In the nose of a spraying drone, a camera and two lamps look out through a clear pane. We need the frame that covers the pane's edge and presses it onto the nose.

Take the pane's centre as datum. The pane is 86 x 38 mm with fully rounded ends, and has 3.4 mm holes at 38 mm to either side for M3 button-head screws. The lens is 16 mm across, in the centre. The lamps are 19 mm across, 22 mm to either side. None of them may be covered. The nose's flat is 87 mm wide there.

The frame sits in full sun and is rinsed daily after pesticide work. It carries no load but the screws' pressure. One per craft, 3,000 a year.

The frame is flat and has one thickness, so a steel-rule die cuts it from 2 mm sheet. An injection mould would add nothing to this shape. I choose ASA because it keeps its colour and toughness in sunlight better than ABS.

The outside repeats the pane's 86 x 38 mm outline, which hides the pane's edge and stays within the flat of the nose. The opening is a 66 x 24 mm slot with round ends. It clears the lamps by at least 1.5 mm and leaves a 7 mm band above and below to press on the pane. The two 3.4 mm screw holes lie beyond the slot's ends, with 3.3 mm of material on either side of each.

The part in build123d (millimetres):

```python
"""Bezel."""

from build123d import *

CLEAR = {3: 3.4, 4: 4.5, 5: 5.5, 6: 6.6}
BEZEL_L = 86
BEZEL_W = 38
BEZEL_T = 2
WINDOW_L = 66
WINDOW_W = 24
WINDOW_SCREW_X = 38


def window_opening():
    with BuildSketch() as opening:
        SlotOverall(WINDOW_L, WINDOW_W)
        with Locations((-WINDOW_SCREW_X, 0), (WINDOW_SCREW_X, 0)):
            Circle(CLEAR[3] / 2)
    return opening.sketch


with BuildPart() as bezel:
    with BuildSketch():
        SlotOverall(BEZEL_L, BEZEL_W)
        add(window_opening(), mode=Mode.SUBTRACT)
    extrude(amount=BEZEL_T)

result = bezel.part
```
